A gripper needs its fingers: 600 a year, two to a hand, both alike. Take x from the hand's axis and depth down from the wrist's centre, with the jaws 30 mm open.

Two toothed racks slide along x at depth 99, one each side of the middle plane. Each is 8 mm high where the finger meets it, and their toothed fronts are 4.5 mm either side of that plane. One rack carries the finger, by an M4 countersunk screw at x = 29.5; the other moves the opposite way and must not rub. The driving pinion, 11 mm over its teeth, turns on the hand's axis between depths 95 and 103.

The finger runs in a slot 16.6 mm wide with its roof at 89. It travels 15 mm inward and 35 outward. Its rubber pad, 1.5 thick and 84 long, must meet its twin when closed. Grip is 75 N, centred at depth 181; the tip may reach 220.

The finger must stay square to its rack with 75 N pulling far below it. It is milled from 6061 plate, 16 mm thick, then tumbled and anodised.

Two grooves cross its root. The one for its own rack is 8.03 mm wide on a rack of 8 mm, each face held within 0.01 mm, because that fit takes the moment. It grips over about 16 mm, so the 0.03 mm of play moves the tip, 114 mm lower, by 0.03 / 16 × 114 = 0.2 mm. The other groove is 8.6 mm wide and 0.3 mm deeper, so the second rack runs free. An M4 thread goes through the 8.7 mm of metal between them.

The gripping face stands at x = 16.5, which leaves 1.5 mm for the pad at closing. Near the pinion the finger is set back to 21.5; closed, it still clears the teeth by 1 mm.

Below the root it tapers to a tip at 213. Two windows with a bar between them take out mass that the motor would otherwise have to move.

CAD program (CadQuery, mm):

```python
"""Finger."""

import math
import cadquery as cq

BODY_ROOF = -89
FINGER_HALF, FINGER_TIP, FINGER_FACE, FINGER_SCREW_X = 8, -213, 16.5, 29.5
FINGER_OUTLINE = [(21.5, BODY_ROOF - 0.5, 1), (37, BODY_ROOF - 0.5, 2), (40.5, -118, 80), (40.5, -155, 110), (18.5, FINGER_TIP, 0.6), (FINGER_FACE, FINGER_TIP), (FINGER_FACE, -112, 2), (21.5, -107, 4)]
FINGER_WINDOWS = [[(20.3, -141.5, 3), (37.3, -141.5, 3), (37.3, -119, 20), (35.8, -109.5, 1.5), (20.3, -124, 2)],
                  [(20.3, -145.5, 3), (20.3, -188, 1.5), (24.5, -188, 1.5), (37.2, -154, 20), (37.2, -145.5, 3)]]
PINION_TEETH = 20
RACK_MODULE = 0.5
PINION_R = PINION_TEETH * RACK_MODULE / 2
RACK_Z = -99
RACK_NECK = 8
FAR = 400


def outline(corners):
    """A sketch through corners (u, v) or (u, v, radius)."""
    points, runs = [cq.Vector(*c[:2]) for c in corners], []
    for k, (p, c) in enumerate(zip(points, corners)):
        back, on = (points[k - 1] - p).normalized(), (points[(k + 1) % len(points)] - p).normalized()
        radius, half = c[2] if len(c) > 2 else 0, back.getAngle(on) / 2
        if radius:
            reach = radius / math.tan(half)
            middle = p + (back + on).normalized() * (radius / math.sin(half) - radius)
            runs.append([p + back * reach, middle, p + on * reach])
        else:
            runs.append([p])
    sketch = cq.Workplane("XZ").moveTo(runs[0][-1].x, runs[0][-1].y)
    for run in runs[1:] + runs[:1]:
        sketch = sketch.lineTo(run[0].x, run[0].y)
        if len(run) == 3:
            sketch = sketch.threePointArc((run[1].x, run[1].y), (run[2].x, run[2].y))
    return sketch.close()


def finger_grooves():
    """One straddles its own rack, which takes the moment; the other rack runs free in the wider one."""
    front = PINION_R - RACK_MODULE
    return [(1, front, RACK_NECK + 0.03), (-1, front - 0.3, RACK_NECK + 0.6)]


def make_finger():
    finger = outline(FINGER_OUTLINE).extrude(FINGER_HALF, both=True)
    for window in FINGER_WINDOWS:
        finger = finger.cut(outline(window).extrude(FINGER_HALF, both=True))
    for side, floor, width in finger_grooves():
        groove = cq.Workplane("XZ", origin=(0, side * floor, RACK_Z)).rect(FAR, width).extrude(-side * FAR)
        finger = finger.cut(groove)
    # Threads stand at their major diameter
    screw = cq.Workplane("XZ", origin=(FINGER_SCREW_X, 0, RACK_Z)).circle(4 / 2).extrude(FINGER_HALF, both=True)
    return finger.cut(screw)


result = make_finger()
```
